Two of these hold an air cylinder 20 mm above an aluminium plate, leaving an open gap where leaked silicone can be seen and wiped away. They stand at opposite corners, 14 mm from both centre lines of a 40 mm square outline. The plate has a pocket for each, 8.2 mm across and 1.5 mm deep; the cylinder, also aluminium, has a counterbore of 8.2 mm, 5.5 mm deep. Both edges are chamfered 0.2 mm. An M4 screw runs through each post and is tightened to 1.5 N m. In service the cylinder presses down with up to 289 N, shared by the pair. Before tightening, the cylinder must be able to shift sideways a little to centre on its load. Production is 3,000 pieces a year.

The screw's preload rules here: 1.5 N m on M4 gives about 1.5 / (0.2 × 0.004) = 1.9 kN, against 145 N from the air. I turn the post from 303 stainless, which stands up to wiping and solvent, and polish it because it stays in view.

It is 10 mm across, 1 mm inside the square's edge. Its length between shoulders is the full 20 mm, since that sets the gap and keeps the cylinder square. Each shoulder bears on a ring from 8.6 to 10 mm, 20 mm², so preload and air together make about 100 MPa, well within what hard aluminium takes.

A spigot at each end, 8 mm across and 1.2 mm long, locates the post. It doesn't reach the pocket's floor, and its 0.2 mm of play lets the cylinder find its centre. The 4.3 mm bore clears the screw.

The model, in FreeCAD:

```python
"""Post."""

import FreeCAD as App
import Part
from FreeCAD import Vector

EDGE = 0.3
POST_D, POST_L = 10, 20
POST_HOLE_D = 4.3
POST_SPIGOT_D = 8
POST_SPIGOT_L = 1.2

bottom = Vector(0, 0, -POST_SPIGOT_L)
length = POST_L + 2 * POST_SPIGOT_L

# One core forms the spigots at both ends, chamfered at its end circles
spigots = Part.makeCylinder(POST_SPIGOT_D / 2, length, bottom)
rims = [e for e in spigots.Edges if isinstance(e.Curve, Part.Circle)]
spigots = spigots.makeChamfer(EDGE, rims)

post = Part.makeCylinder(POST_D / 2, POST_L).fuse(spigots)
post = post.cut(Part.makeCylinder(POST_HOLE_D / 2, length + 2, bottom - Vector(0, 0, 1)))

result = post
Part.show(result)
```
